High in a drone's body, a satellite receiver with a compass needs a level seat that disturbs neither. Four posts with M3 threads carry the seat; they stand 34 mm from the centre both ways, and their tops are the datum. The receiver is 50 mm across, weighs 26 g and comes with two foam tape pads, 26 x 13 mm, centred 10 mm in front of and behind the middle. An autopilot on soft mounts lies 3.5 mm below the datum and must stay free to move. A hard landing loads the seat with about 14 N. One aircraft takes one, so 100 are needed a year.

Steel would disturb the compass. Aluminium would disturb neither the compass nor the antenna, which looks upward, but at the same thickness it weighs about twice as much as phenolic laminate, so the seat is laminate. A flat sheet 1.5 mm thick, routed to outline, takes none of the 3.5 mm above the autopilot.

The middle is a disc 42 mm across, just large enough for the pads' outer corners, which lie 21 mm from the centre. The receiver may overhang it. Four ears, 9 mm wide, run out on the diagonals to 3.4 mm holes over the posts, and the rest of the sheet is left away to save weight.

In a hard landing each ear carries 3.5 N over 27 mm. That gives 95 / 3.4 = 28 MPa at the disc's edge, which the laminate bears easily. Fillets of 3 mm ease the corners there.

The part in FreeCAD (millimetres):

```python
"""Receiver shelf."""

import math
import FreeCAD as App
import Part
from FreeCAD import Vector

M3_CLEAR = 3.4
DAMPER_NECK = 1.5
TRAY_T = DAMPER_NECK
POST_AT = 34
SHELF_D = 42
SHELF_EAR_D = 9
SHELF_T = TRAY_T


def four(x, y):
    return [(-x, -y), (x, -y), (x, y), (-x, y)]


POST_HOLES = four(POST_AT, POST_AT)
disc = SHELF_D
ear = SHELF_EAR_D
places = POST_HOLES
hole = M3_CLEAR
thickness = SHELF_T

radius = disc / 2
half = ear / 2
reach = math.hypot(*places[0])
fillet = 3

# One ear along +x, with its fillets into the disc and the rim up to the next ear
cy = half + fillet
cx = math.sqrt((radius + fillet) ** 2 - cy ** 2)
centre = Vector(cx, cy, 0)
on_disc = centre * (radius / (radius + fillet))
on_ear = Vector(cx, half, 0)
middle = centre + ((on_disc + on_ear) * 0.5 - centre).normalize() * fillet


def below(p):
    return Vector(p.x, -p.y, 0)


ear_end = Vector(reach, half, 0)
rim_middle = Vector(radius * math.cos(math.pi / 4), radius * math.sin(math.pi / 4), 0)
quarter = [
    Part.Arc(below(on_disc), below(middle), below(on_ear)).toShape(),
    Part.LineSegment(below(on_ear), below(ear_end)).toShape(),
    Part.Arc(below(ear_end), Vector(reach + half, 0, 0), ear_end).toShape(),
    Part.LineSegment(ear_end, on_ear).toShape(),
    Part.Arc(on_ear, middle, on_disc).toShape(),
    Part.Arc(on_disc, rim_middle, Vector(on_disc.y, on_disc.x, 0)).toShape(),
]

edges = []
for angle in (45, 135, 225, 315):
    edges += [e.rotated(Vector(0, 0, 0), Vector(0, 0, 1), angle) for e in quarter]

plan = Part.Face(Part.Wire(edges))
part = plan.extrude(Vector(0, 0, thickness))
for x, y in places:
    part = part.cut(Part.makeCylinder(hole / 2, thickness + 2, Vector(x, y, -1)))

result = part
Part.show(result)
```
